Between a robot's tool face and the block that carries its gripper we need a plate that centres the gripper and closes the block's underside.

Datum: the tool face. It is 63 mm across, with a recess of 31.5 mm, 6 deep, four M6 threads on a 50 mm circle at 45°, and a 6 mm dowel at +y on that circle, standing 14 mm proud. The block is 126 × 64 mm with 2 mm corners and has three open 30 mm bores. The four M6 screws pass through block and plate together, and the dowel goes on into the block.

The wrist can twist the joint with 63 N m. Fitters change the gripper by hand, so the plate must slip on and off the dowel. Chips and splashes are usual. One an arm, 3,000 a year.

The screws clamp the plate flat between tool face and block, so it hardly bends, and 5 mm is enough. Friction takes the twist: four M6 at about 9 kN give 4 × 9,000 × 0.15 × 0.025 = 135 N m, twice what the wrist can apply.

The outline copies the block's, 126 × 64 mm with 2 mm corners, so all three bores are covered and no ledge collects chips. A spigot, 31.44 mm across and 3 mm high, drops into the recess with 0.06 mm of play. It stays clear of the recess's floor, and a 0.5 mm chamfer leads it in.

The dowel's hole is 6.05 mm, which lets the plate come off by hand and still sets the plate's angle. The screw holes are 6.6 mm. I mill it from 6061-T6, tumble the edges and hard anodise it, because it is handled and rubbed at each tool change. A coat of 50 µm grows 25 µm out of each face and would shut the dowel's hole to 6.00 mm, so I ream that to 6.10 mm and mill the spigot to 31.39 mm beforehand; the sizes above hold after the coat.

The spigot centres the plate but not the gripper. With only the dowel and four screws with 0.6 mm of play to place it, the block can swing about the dowel by 0.3 / 46 rad, about 0.4°, which puts the gripper 0.16 mm off centre. So the plate has a boss on its upper face, 29.94 mm across after the coat (milled to 29.89 mm) and 3 mm high, chamfered like the spigot, which enters the block's middle bore on the axis. The play of spigot and boss then lets the gripper stray by about 0.03 + 0.03 = 0.06 mm. I ask the block's designer to bore that hole to 30 H7, held after the block's own coat.

The model, in CadQuery:

```python
"""Adapter plate."""

import cadquery as cq

TOOL_RECESS = 31.5
TOOL_CIRCLE = 50
TOOL_DOWEL = 6
CLEAR = {2: 2.4, 2.5: 2.7, 3: 3.4, 4: 4.5, 5: 5.5, 6: 6.6}
PILOT_PLAY = 0.06
GRIP_L = 126
GRIP_W = 64
ADAPTER_T = 5
ADAPTER_CORNER = 2
ADAPTER_SPIGOT = 3
ADAPTER_BOSS = 3
BLOCK_BORE = 30  # the block's middle bore, H7
DOWEL_SLIP = 0.05

plate = (
    cq.Workplane("XY")
    .box(GRIP_L, GRIP_W, ADAPTER_T, centered=(True, True, False))
    .edges("|Z")
    .fillet(ADAPTER_CORNER)
    .faces("<Z")
    .workplane()
    .circle((TOOL_RECESS - PILOT_PLAY) / 2)
    .extrude(ADAPTER_SPIGOT)
    .faces("<Z")
    .edges()
    .chamfer(0.5)
    # the boss centres the block
    .faces(">Z")
    .workplane()
    .circle((BLOCK_BORE - PILOT_PLAY) / 2)
    .extrude(ADAPTER_BOSS)
    .faces(">Z")
    .edges()
    .chamfer(0.5)
)

plate = (
    plate.faces(">Z")
    .workplane()
    .polarArray(TOOL_CIRCLE / 2, 45, 360, 4)
    .hole(CLEAR[6])
    .pushPoints([(0, TOOL_CIRCLE / 2)])
    .hole(TOOL_DOWEL + DOWEL_SLIP)
)

result = plate
```
